Two axes of a robot end their travel when a stout bolt strikes something that gives way. One bolt design serves both. Distances are from the face that it stands on.

- Seat: 50 H7 bore, 81 mm deep; in ductile iron for the swivel, in cast aluminium (yield about 165 MPa, up to 60 °C) for the shoulder.
- Shoulder: a flat buffer cap, 50 mm across, pushes sideways with 100 kN, centred 30 mm above the face. A gearbox's edge is 40 mm from the bolt's axis.
- Swivel: the flat nose of a sliding block pushes with 52 kN, from 26 mm above the face outward. Abutments pass 54 mm above the face.
- The bolt must survive every hit unbent, and must not work loose under vibration.
- On the arm the seat is open behind, and a damaged bolt must be pressed out from there. The swivel's seat is blind, with a 5 mm hole at its floor that lets the air out as the bolt goes in.
- 600 a year are needed.

The shoulder's hit governs: 100 kN × 30 mm = 3.0 kN m at the face, rising to about 3.7 kN m inside the seat. On a 50 mm shank that is 300 MPa. Bar of 42CrMo4, as sold at about 30 HRC, yields at roughly twice that, so it needs no further heat treatment.

The aluminium bore is the tighter limit. With an 80 mm shank its mouth sees about 155 MPa, just under yield; with 60 mm it would be 230 MPa. That sets the length.

The shank is ground to 50.07 mm, h5, for 0.03 to 0.07 mm of interference. At 60 °C the aluminium gives up some 0.02 mm of it and the bolt stays tight without a screw.

The head is 56 mm across, so a 3 mm shoulder stops it at the face. At 50 mm high it covers the full buffer cap nearly to its edge, meets the swivel's block over 24 mm, and clears the abutments by 4 mm.

CAD program (FreeCAD, mm):

```python
"""Stop bolt."""

import FreeCAD as App
import Part
from FreeCAD import Vector

SHRUNK = 0.07
BOLT_D, BOLT_H, SHANK_D, SHANK_L = 56, 50, 50, 80  # diameter and height of the head, nominal diameter and length of the shank


def bevelled(profile):
    """A half section whose corners (r, z, size) are chamfered."""
    out = []
    for k, (r, z, *size) in enumerate(profile):
        p = Vector(r, 0, z)
        if size:
            for other in (profile[k - 1], profile[(k + 1) % len(profile)]):
                way = (Vector(other[0], 0, other[1]) - p).normalize()
                out.append(p + way * size[0])
        else:
            out.append(p)
    return out


def stop_bolt_section():
    """Its shank is ground, so that it stays tight in the warm aluminium of the lower arm."""
    shank = (SHANK_D + SHRUNK) / 2
    return bevelled([(0, -SHANK_L), (shank, -SHANK_L, 1), (shank, 0), (BOLT_D / 2, 0), (BOLT_D / 2, BOLT_H, 1), (0, BOLT_H)])


section = stop_bolt_section()
piece = Part.Face(Part.makePolygon(section + [section[0]])).revolve(Vector(0, 0, 0), Vector(0, 0, 1), 360)

result = piece
Part.show(result)
```
